- Front half of a low warehouse robot's frame, indoors, 1,000 a year.
- Datum: floor midway between the drive wheels; x rearward, z up. Keep 20 off the floor. Plan at z 46: 622 wide, nose at x -458, bowed R570.
- Two 19 mm drive plates stand at y ±250, z 44: M10 at x -85, -115, -185; 8 mm dowels at -100, -168.
- A castor beam rocks ±1.5° on a 25 mm axle along x, centred at (-335, 0, 43). Axle flats seat at z 51, M8 at ±38. Load: 5 kN upward.
- Beam pads: 78 square, y ±195, top z 106. Castors sweep radius 56. The beam is 24 thick out to y ±142, then widens to 60 at the pads. Its belly hangs to z 24 in the middle; its back lies at z 62 out to y ±76 and climbs to z 106 at ±135. Its hub is 42 across, and 53 long over its bushes.
- Equipment, M5 at z 44: (-395±15, ±88), (±18, 48), (-190, ±172), (-190, ±228), (-270, 138), (-130, 138). M6: (-281, -126). M4 at z 78: (-355±50, ±28).
- Units over the castors: M4, 78 square, z 120.
- Tyres: radius 80, y 265 to 313. Wheel gearboxes, on the same axis: radius 58, y 230 to 241.
- The frame's rear half begins at x 66 and swings as near as x 56.
- A camera looks down at the origin.
- Rim takes a safety edge, z 21 to 45, with an M10x1 socket at (-438, -152, 34) and an M4 screw at each end, x -236.5, z 33. A 3 mm shell fits round the rim's lip, from z 46 up.

Deep castor pockets, mounts at four heights and a thousand pieces a year point to a sand casting in A356, milled where things seat. The floor is 8 mm thick, with ribs up to z 41 and 2 degrees of draft. Machined pads carry 3 mm of stock.

The 5 kN from the rocking axle is the main load. The axle presses up into a slot in a thick saddle, so its screws only keep it there. A wall of 7 mm wraps the beam's tunnel, and 18 mm ribs run from the pockets to the drive plates' pads.

A pocket's ceiling also stops the beam. At 1.5 degrees the pad's outer edge, 234 from the middle, rises 6.1, so the ceiling is faced at z 112.2.

Each pocket is 61 in radius at its mouth, 5 more than the castor sweeps. A 70 mm hole in the floor gives the camera its view. Short ribs feed the two rests on which, with its pockets, the casting stands when it is milled upside down.

The model, in CadQuery:

```python
"""Front chassis."""

import math
import cadquery as cq

BODY_X, BODY_Y, BOW_R, CORNER_R = 458, 311, 570, 100  # plan at the shell's foot
SHELL_Z, SHELL_T, LEAN = 46, 3, 2
BUMPER_Z = 33
BUMPER_END = 248
CAP_L = 22
EDGE_TURN = 15.5
EDGE_Z = 34
EDGE_SOCKET = 10
FLOOR_Z, FLOOR_T, RIM_Z, RIM_T, LIP_Z, RIB_Z, RIB_T, PAD_Z, CAST_DRAFT, BLEND = 20, 8, 45, 10, 52, 41, 7, 44, 2, 3
CHASSIS_END, TONGUE_X, TONGUE_Y, FLOOR_EYE, RIB_Y, STOCK = 66, 54, 205, 70, 110, 3
CROSS_RIB_X = 190
CASTOR_X = 335
CASTOR_Y = 195
POCKET_R, POCKET_T, POCKET_TOP, POCKET_SEAT_R = 61, 7, 120, 51
POCKET_WEB = (-392, 225, 36)  # its middle and radius
UNIT_BOLT = 39
FOOT_SCREWS, FOOT_DOWELS, FOOT_FROM, FOOT_TO = (85, 115, 185), (100, 168), 72, 198
FOOT_SINK = 11
DOWEL_DEEP = 13
STRUT_T = 18
REST_X, REST_Y, REST_R = 100, 284, 8  # upside down on the mill, each half stands on two rests and its two pockets
FLOOR_HOLD_DOWNS = [(-100, 212), (-388, 132)]  # and is screwed down through these, on each side
ROCKER_Z = 43
ROCKER_SWING = 1.5
ROCKER_HUB_L = 50
ROCKER_PAD = 78
ROCKER_TOP = 106
ROCKER_BACK = 62
ROCKER_KNEE = 76
ROCKER_NECK = 135
AXLE_L, AXLE_FLATS, AXLE_BOLT, AXLE_THREAD = 98, 16, 38, 16  # its ends are milled flat, and sit in a slot
TUNNEL_W, TUNNEL_GAP, SADDLE_TOP, SADDLE, SADDLE_ARMS, HUB_ROOM_W, HUB_ROOM_Z = 40, 6, 76, (68, 76), (124, 42), 62, 66
SADDLE_R, SADDLE_ARMS_R = 8, 18  # their corners; the arms' are rounder, as a gearbox above swings past them
CHEEK_Y = 250
CHEEK_T = 19
BUSH_LIP = 1.5
END_PLAY = 0.4
TIE_POST = (-281, -126)  # a post stands here, to which cables are tied
ROD_D = 25
DRIVE_X = -190
DRIVE_Y = 200
DRIVE_BOLT = 28
RANGE_UNIT = (-200, 138)
RANGE_UNIT_BOLT = 70
TRAY_X = -355
TRAY_Z = 78
TRAY_BOLT = (50, 28)
BRIDGE_X = -395
BRIDGE_FOOT_Y = 88
BRIDGE_BOLT_X = 15
GANTRY_BOLT_X = 18
GANTRY_BOLT_Y = 48
CLEAR = {6: 6.6, 10: 11}
SINK = {10: 18}
PITCH = {4: 0.7, 5: 0.8, 6: 1, 8: 1.25}
LEAD_IN = 0.5
SIDES = (-1, 1)


def tan(degrees):
    return math.tan(math.radians(degrees))


def corners(dx, dy, centre=(0, 0)):
    return [(centre[0] + i * dx, centre[1] + j * dy) for i in SIDES for j in SIDES]


def turned(profile):
    """A solid of revolution about z from (radius, z) points."""
    return cq.Workplane("XZ").polyline(profile).close().revolve(360, (0, 0, 0), (0, 1, 0))


def drilled(points, d, z, depth):
    """Round holes from z, upward if depth is positive."""
    return cq.Workplane("XY", origin=(0, 0, z)).pushPoints(points).circle(d / 2).extrude(depth)


def tapped(points, d, z, depth):
    """A blind thread, with the tap drill three pitches deeper."""
    core = round(d - PITCH[d], 1)
    deeper = depth + math.copysign(3 * PITCH[d], depth)
    return drilled(points, d, z, depth).union(drilled(points, core, z, deeper))


def drafted(sketch, z0, z1, draft=CAST_DRAFT):
    """A sketch at z0, drawn to z1 and narrowing on the way."""
    solid = cq.Workplane("XY").placeSketch(sketch).extrude(abs(z1 - z0), taper=draft)
    if z1 < z0:
        solid = solid.mirror("XY")
    return solid.translate((0, 0, z0))


def rounded(w, h, r, centre=(0, 0), turn=0):
    place = cq.Sketch().push([centre])
    if 2 * r < min(w, h):
        return place.rect(w, h, turn).reset().vertices().fillet(r).reset()
    return place.circle(r).reset()


def footed(tip, w, h, r, centre, turn=0):
    """A cast rib, pad or boss, blended into the floor."""
    grow = BLEND + 1
    body = drafted(rounded(w, h, r, centre, turn), FLOOR_TOP - 1, tip)
    foot = drafted(rounded(w + 2 * grow, h + 2 * grow, r + grow, centre, turn), FLOOR_TOP - 1, FLOOR_TOP + BLEND + 0.5, 45)
    return body.union(foot)


def boss(tip, r, centre):
    """A round boss, machined down to tip; r: its radius at the top as cast."""
    root_r = r + (tip + STOCK - FLOOR_TOP + 1) * tan(CAST_DRAFT)
    return footed(tip, 2 * root_r, 2 * root_r, root_r, centre)


def rib(a, b, t=RIB_T):
    """The size, corner radius, middle and turn of a rib from a to b."""
    dx, dy = b[0] - a[0], b[1] - a[1]
    return math.hypot(dx, dy) + t, t, t / 3, ((a[0] + b[0]) / 2, (a[1] + b[1]) / 2), math.degrees(math.atan2(dy, dx))


def bowed(half_x, half_y, bow, corner):
    """A plan with straight sides, bowed ends and round corners."""
    x = half_x - bow + math.sqrt(bow ** 2 - half_y ** 2)
    wire = (
        cq.Workplane("XY")
        .moveTo(-x, -half_y)
        .lineTo(x, -half_y)
        .threePointArc((half_x, 0), (x, half_y))
        .lineTo(-x, half_y)
        .threePointArc((-half_x, 0), (-x, -half_y))
        .close()
        .val()
    )
    return cq.Sketch().face(wire).vertices().fillet(corner).reset()


def leaning(z):
    """How far the wall has leant in at that height."""
    return (z - SHELL_Z) * tan(LEAN)


def wall(inset, z0, z1):
    """All that lies inside the leaning wall, less inset, between two heights."""
    i = inset + leaning(z0)
    return drafted(bowed(BODY_X - i, BODY_Y - i, BOW_R - i, CORNER_R - i), z0, z1, LEAN)


FLOOR_TOP = FLOOR_Z + FLOOR_T
CASTORS = [(-CASTOR_X, side * CASTOR_Y) for side in SIDES]
RESTS = [(-REST_X, side * REST_Y) for side in SIDES]
TRAY_BOLTS = corners(*TRAY_BOLT, (TRAY_X, 0))
BRIDGE_BOLTS = corners(BRIDGE_BOLT_X, BRIDGE_FOOT_Y, (BRIDGE_X, 0))
GANTRY_BOLTS = [(side * GANTRY_BOLT_X, GANTRY_BOLT_Y) for side in SIDES]
DRIVE_BOLTS = [(DRIVE_X, side * DRIVE_Y + end * DRIVE_BOLT) for side in SIDES for end in SIDES]
RANGE_UNIT_BOLTS = [(RANGE_UNIT[0] + end * RANGE_UNIT_BOLT, RANGE_UNIT[1]) for end in SIDES]
BOSS_R, BOSS_THREAD = 8, 13
CHASSIS_GATE, GATE_STOCK = (TONGUE_X, 150), 2  # a notch is milled where the runner was
CHASSIS_BOSSES = [(4, TRAY_Z, TRAY_BOLTS),
                  (5, PAD_Z, BRIDGE_BOLTS + GANTRY_BOLTS + DRIVE_BOLTS + RANGE_UNIT_BOLTS),
                  (6, PAD_Z, [TIE_POST])]
ROCKER = (-CASTOR_X, 0)
AXLE_BOLTS = [(ROCKER[0] + end * AXLE_BOLT, 0) for end in SIDES]
AXLE_SEAT_Z, HUB_ROOM_L = ROCKER_Z + AXLE_FLATS / 2, ROCKER_HUB_L + 2 * (BUSH_LIP + END_PLAY)
CEILING_Z = round(ROCKER_TOP + (CASTOR_Y + ROCKER_PAD / 2) * tan(ROCKER_SWING) + 0.1, 1)


def foot_points(xs):
    return [(-x, side * CHEEK_Y) for side in SIDES for x in xs]


def castor_pocket():
    """The hollow in which a castor swivels, under its ceiling."""
    cast = CEILING_Z + 1
    return turned([(0, FLOOR_Z), (POCKET_R, FLOOR_Z), (POCKET_R - (cast - FLOOR_Z) * tan(CAST_DRAFT), cast - 2), (POCKET_R - 5, cast),
                   (POCKET_SEAT_R + 2, cast), (POCKET_SEAT_R + 1, CEILING_Z), (0, CEILING_Z)])


def tunnel(grow):
    """The rocker's way from pocket to pocket, open to the floor; grow: the wall round it."""
    gap, end = TUNNEL_GAP + grow, CASTOR_Y - POCKET_SEAT_R - 3
    half = [(end, FLOOR_Z - 5), (end, ROCKER_TOP + gap), (ROCKER_NECK - gap / 3, ROCKER_TOP + gap), (ROCKER_KNEE - gap / 3, ROCKER_BACK + gap)]
    profile = (
        cq.Sketch()
        .polygon([*half, *((-y, z) for y, z in half[::-1]), half[0]])
        .vertices(cq.selectors.BoxSelector((1 - end, 0, -1), (end - 1, 200, 1)))
        .fillet(10)
        .reset()
    )
    way = cq.Workplane("YZ", origin=(ROCKER[0] - TUNNEL_W, 0, 0)).placeSketch(profile).extrude(2 * TUNNEL_W)
    return drafted(rounded(TUNNEL_W + 2 * grow, 2 * CASTOR_Y, 1, ROCKER), FLOOR_Z, POCKET_TOP + 5).intersect(way)


def chassis_casting():
    """The front half of the chassis: a ribbed floor with a rim, two castor pockets, two rests, pads and bosses, and the rocker's tunnel."""
    far, wide = -500, 350
    half = [(far, -wide), (-CHASSIS_END, -wide), (-CHASSIS_END, -TONGUE_Y), (TONGUE_X, -TONGUE_Y),
            (TONGUE_X, TONGUE_Y), (-CHASSIS_END, TONGUE_Y), (-CHASSIS_END, wide), (far, wide)]
    plan = (
        cq.Sketch()
        .polygon([*half, half[0]])
        .vertices(cq.selectors.BoxSelector((-CHASSIS_END - 1, -TONGUE_Y - 1, -1), (TONGUE_X + 1, TONGUE_Y + 1, 1)))
        .fillet(15)
        .reset()
    )
    tub = drafted(bowed(BODY_X - RIM_T, BODY_Y - RIM_T, BOW_R - RIM_T, CORNER_R - RIM_T), LIP_Z + 1, FLOOR_TOP)
    body = (
        wall(0, FLOOR_Z, RIM_Z)
        .union(wall(SHELL_T + 2, RIM_Z - 1, LIP_Z))
        .cut(tub.faces("<Z").edges().fillet(BLEND))
        .intersect(drafted(plan, FLOOR_Z, LIP_Z + 1))
    )
    for side in SIDES:
        # the rim slopes away from the wheel
        slope = (
            cq.Workplane("XZ", origin=(0, side * (BODY_Y - 5), 0))
            .polyline([(0, FLOOR_TOP + 1), (-CHASSIS_END, FLOOR_TOP + 1), (-CHASSIS_END - 19, LIP_Z + 2), (0, LIP_Z + 2)])
            .close()
            .extrude(10, both=True)
        )
        body = body.cut(slope)
        body = body.union(footed(PAD_Z, FOOT_TO - FOOT_FROM, CHEEK_T + 8, 5, (-(FOOT_FROM + FOOT_TO) / 2, side * CHEEK_Y)))
        body = body.union(footed(RIB_Z, *rib((-80, side * RIB_Y), (-435, side * RIB_Y))))
        body = body.union(footed(RIB_Z, *rib((8 - FOOT_TO, side * CHEEK_Y), (50 - CASTOR_X, side * (CASTOR_Y + 32)), STRUT_T)))
        # a short rib feeds each rest from the pad as the casting freezes
        body = body.union(footed(RIB_Z, *rib((-REST_X, side * CHEEK_Y), (-REST_X, side * (REST_Y - REST_R)), STRUT_T)))
    body = body.union(footed(RIB_Z, *rib((-CROSS_RIB_X, RIM_T - BODY_Y), (-CROSS_RIB_X, BODY_Y - RIM_T))))

    body = body.union(tunnel(POCKET_T))
    # a web fills the narrow gap between each pocket and the rim
    x, y, r = POCKET_WEB
    for side in SIDES:
        web = drafted(rounded(2 * r, 2 * r, r, (x, side * y)), FLOOR_TOP - 1, LIP_Z - 3)
        body = body.union(web.intersect(wall(RIM_T - 2, FLOOR_Z, LIP_Z)))
    body = body.union(footed(RIB_Z, *rib(*CASTORS, TUNNEL_W + 2 * POCKET_T)))
    for size, corner in ((SADDLE, SADDLE_R), (SADDLE_ARMS, SADDLE_ARMS_R)):
        body = body.union(footed(SADDLE_TOP, size[0] + 3, size[1] + 3, corner, ROCKER))

    for _, z, points in CHASSIS_BOSSES:
        for point in points:
            body = body.union(boss(z, BOSS_R, point))
    for point in RESTS:
        body = body.union(boss(POCKET_TOP, REST_R, point))
    for point in CASTORS:
        body = body.union(boss(POCKET_TOP, POCKET_R + POCKET_T - 2.5, point))
    for x, y in CASTORS:
        body = body.cut(castor_pocket().translate((x, y, 0)))
    body = body.cut(tunnel(0))
    eye = turned([(0, FLOOR_TOP), ((FLOOR_EYE + 1) / 2, FLOOR_TOP), (FLOOR_EYE / 2, FLOOR_Z), (0, FLOOR_Z)])
    return body.cut(eye)


chassis = chassis_casting()
hold_downs = [(x, side * y) for x, y in FLOOR_HOLD_DOWNS for side in SIDES]
chassis = chassis.cut(drilled(hold_downs, CLEAR[6], FLOOR_Z, FLOOR_T + BLEND))
for d, z, points in CHASSIS_BOSSES:
    chassis = chassis.cut(tapped(points, d, z, -BOSS_THREAD))
unit_bolts = [point for centre in CASTORS for point in corners(UNIT_BOLT, UNIT_BOLT, centre)]
chassis = chassis.cut(drilled(unit_bolts, 4, POCKET_TOP, CEILING_Z - 1 - POCKET_TOP))

# the feet's screws and dowels
chassis = chassis.cut(drilled(foot_points(FOOT_SCREWS), CLEAR[10], FLOOR_Z, PAD_Z - FLOOR_Z))
chassis = chassis.cut(drilled(foot_points(FOOT_SCREWS), SINK[10], FLOOR_Z, FOOT_SINK))
dowel_r = 7.98 / 2
dowel = turned([(0, 0), (dowel_r + LEAD_IN, 0), (dowel_r, -LEAD_IN), (dowel_r, -DOWEL_DEEP), (0, -DOWEL_DEEP)])
for x, y in foot_points(FOOT_DOWELS):
    chassis = chassis.cut(dowel.translate((x, y, PAD_Z)))

# the rocker's hub and axle
chassis = chassis.cut(drafted(rounded(HUB_ROOM_L, HUB_ROOM_W, 9.5, ROCKER), FLOOR_Z, HUB_ROOM_Z, 0))
chassis = chassis.cut(drafted(rounded(AXLE_L + 16, ROD_D, 7.5, ROCKER), FLOOR_Z, AXLE_SEAT_Z, 0))
chassis = chassis.cut(tapped(AXLE_BOLTS, 8, AXLE_SEAT_Z, AXLE_THREAD))

x, y = CHASSIS_GATE
gate = cq.Workplane("XY", origin=(x + 9 - GATE_STOCK, y, FLOOR_Z)).slot2D(50 + 18, 18, 90).extrude(FLOOR_T)
chassis = chassis.cut(gate)

# where the bumper's ends sit on the leaning rim
lean = math.radians(LEAN)
for side in SIDES:
    place = cq.Plane(
        origin=(-(BUMPER_END - CAP_L / 2 - 0.5), side * (BODY_Y - leaning(BUMPER_Z)), BUMPER_Z),
        xDir=(1, 0, 0),
        normal=(0, side * math.cos(lean), math.sin(lean)),
    )
    chassis = chassis.cut(cq.Workplane(place).circle(4 / 2).extrude(-(RIM_T + 3)))

# the edge socket, square to the bowed front
turn = math.radians(EDGE_TURN)
reach = BOW_R - leaning(EDGE_Z)
place = cq.Plane(
    origin=(BOW_R - BODY_X - reach * math.cos(turn), -reach * math.sin(turn), EDGE_Z),
    xDir=(math.sin(turn), -math.cos(turn), 0),
    normal=(-math.cos(turn) * math.cos(lean), -math.sin(turn) * math.cos(lean), math.sin(lean)),
)
socket = cq.Workplane(place).workplane(offset=1).circle(EDGE_SOCKET / 2).extrude(-(RIM_T + 6))
chassis = chassis.cut(socket)

result = chassis
```
